A robot's lifting fork hangs from a tool changer by this crosspiece. The changer's face has four M10 threads at the corners of a rectangle, 80 mm across the fork and 40 mm high. Measured from its middle, two arms, each 40 mm wide and 80 mm high, butt against the front at ±180 mm; plates above and below tie them on, with M6 screws along the crosspiece's centre line at 0, 32, 62, 92 and 122 mm inward from each arm. The heads of the four M10 screws bear on a steel plate, 120 mm wide, 80 mm high and 6 mm thick, in the middle of the crosspiece's front. A 60 kg tray rides 825 mm in front of the changer, and the arms may have to move for other trays. The fork's weight counts against the payload. 400 forks are built a year.

The arms may move, so fixed holes for ten screws above and ten below would be wrong. I use 40 by 80 mm slotted profile in 6063, whose 8 mm slots take M6 slot nuts anywhere along the top and underside. It is bought by the metre and sawn, weighs under 2 kg, and needs no welding.

The 80 mm side stands upright, level with the arms. The length is 400 mm: ±180 for the arms plus half their width at each end.

The only machining is four 11 mm holes for the M10 screws. They run through the middles of the front and rear slots, where the profile has a solid core between them. The tray's 60 · 9.81 · 0.825 = 490 Nm tips the bar about its lower edge, 60 mm from the upper screws. That is about 4 kN for each of the two, which an M10 carries easily. The steel plate under the heads must not be left out: without it they would bear on the front slots' 4 mm lips and bend them.

CAD program (FreeCAD, mm):

```python
"""Back bar, the fork's crosspiece, drawn about its own middle: its length lies along z, its height along y, and the changer is toward +x."""

import FreeCAD as App
import Part
from FreeCAD import Vector


def grid(du, dv):
    return [(a * du / 2, b * dv / 2) for a in (-1, 1) for b in (-1, 1)]


PROFILE = 40
STANDOFF_SPAN = 360
CLEAR = {3: 3.4, 4: 4.5, 5: 5.5, 6: 6.6, 8: 9, 10: 11, 12: 13.5, 16: 17.5, 24: 26}
BACK_BAR_BOLTS = {"spots": grid(80, PROFILE), "d": 10}


def pad(corners, start, end):
    """Extrudes a polygon along z from level to level."""
    points = [Vector(x, y, start) for x, y in corners]
    face = Part.Face(Part.makePolygon(points + points[:1]))
    return face.extrude(Vector(0, 0, end - start))


SLOT = [(4, 0), (4, 4), (10, 4), (10, 7), (4.5, 12.5)]  # half a T-slot: across, deep


def profile_section(cells):
    """The outline and the bores of a profile that is one or two cells high."""
    w, h = PROFILE / 2, PROFILE * cells / 2
    middles = [PROFILE * k + w - h for k in range(cells)]
    slot = [(-a, d) for a, d in SLOT] + SLOT[::-1]
    half = [(1.5 - w, -h), *((a, d - h) for a, d in slot), (w - 1.5, -h), (w, 1.5 - h), *((w - d, m + a) for m in middles for a, d in slot), (w, h - 1.5)]
    return half + [(-u, -v) for u, v in half], [[(-16, -6), (0, -9), (16, -6), (16, 6), (0, 9), (-16, 6)]] * (cells - 1)


def profile_bar(cells, length):
    corners, voids = profile_section(cells)
    bar = pad(corners, -length / 2, length / 2)
    for void in voids:
        bar = bar.cut(pad(void, -length / 2, length / 2))
    return bar


bar = profile_bar(2, STANDOFF_SPAN + PROFILE)
for z, y in BACK_BAR_BOLTS["spots"]:
    bar = bar.cut(Part.makeCylinder(CLEAR[BACK_BAR_BOLTS["d"]] / 2, PROFILE, Vector(-PROFILE / 2, y, z), Vector(1, 0, 0)))

result = bar
Part.show(result)
```
